Design the hub body of a driven wheel for a carriage that runs on 51 mm pipe in a wet greenhouse; 120 are needed each year. It sits on a 20 mm shaft between circlips 56 mm apart, with a 6 mm key, 32 mm long with round ends, in the middle and standing 2.5 mm above the shaft. A 4 mm polyurethane tyre is moulded over its rim afterwards. The finished tyre must measure 130 mm over its flanges and 100 mm at the root of a groove of 26.5 mm radius. The wheel carries 625 N and at worst takes the axle's whole peak torque of 45 N m.

Everything outside follows from the tyre: taking 4 mm off its running surface gives a 122 mm rim, a 92 mm root and a groove of 30.5 mm radius. The tyre then has an even thickness across the groove.

I turn it from 6061-T6 bar in one chucking, so bore and groove run true to each other. A casting would need a pattern and the same turning afterwards. The bore is 20.04 mm, to slide on by hand, and the width of 56 mm fills the space between the circlips.

The keyway is broached right through, to 12.8 mm from the centre. At 45 N m the key pushes with 4,500 N on 2.5 x 26 mm, or 69 MPa, which this alloy bears. The body stays solid, with 1 mm chamfers at the rim.

CAD program (CadQuery, mm):

```python
"""Drive wheel."""

import cadquery as cq

EDGE = 1
WHEEL_D = 100
WHEEL_RIM_D = 130
WHEEL_W = 56
GROOVE_R = 26.5
SHAFT_D = 20
KEY_W = 6
KEYWAY_TOP = 12.8
TYRE_T = 4

r = WHEEL_RIM_D / 2 - TYRE_T

groove = (
    cq.Workplane("XZ")
    .moveTo(WHEEL_D / 2 + GROOVE_R, WHEEL_W / 2)
    .circle(GROOVE_R + TYRE_T)
    .revolve(360, (0, 0, 0), (0, 1, 0))
)

keyed_bore = (
    cq.Workplane("XY")
    .circle((SHAFT_D + 0.04) / 2)
    .extrude(WHEEL_W)
    .union(cq.Workplane("XY").box(KEYWAY_TOP, KEY_W, WHEEL_W, centered=(False, True, False)))
)

wheel = (
    cq.Workplane("XY")
    .circle(r)
    .extrude(WHEEL_W)
    .faces("<Z or >Z")
    .edges()
    .chamfer(EDGE)
    .cut(groove)
    .cut(keyed_bore)
)

result = wheel
```
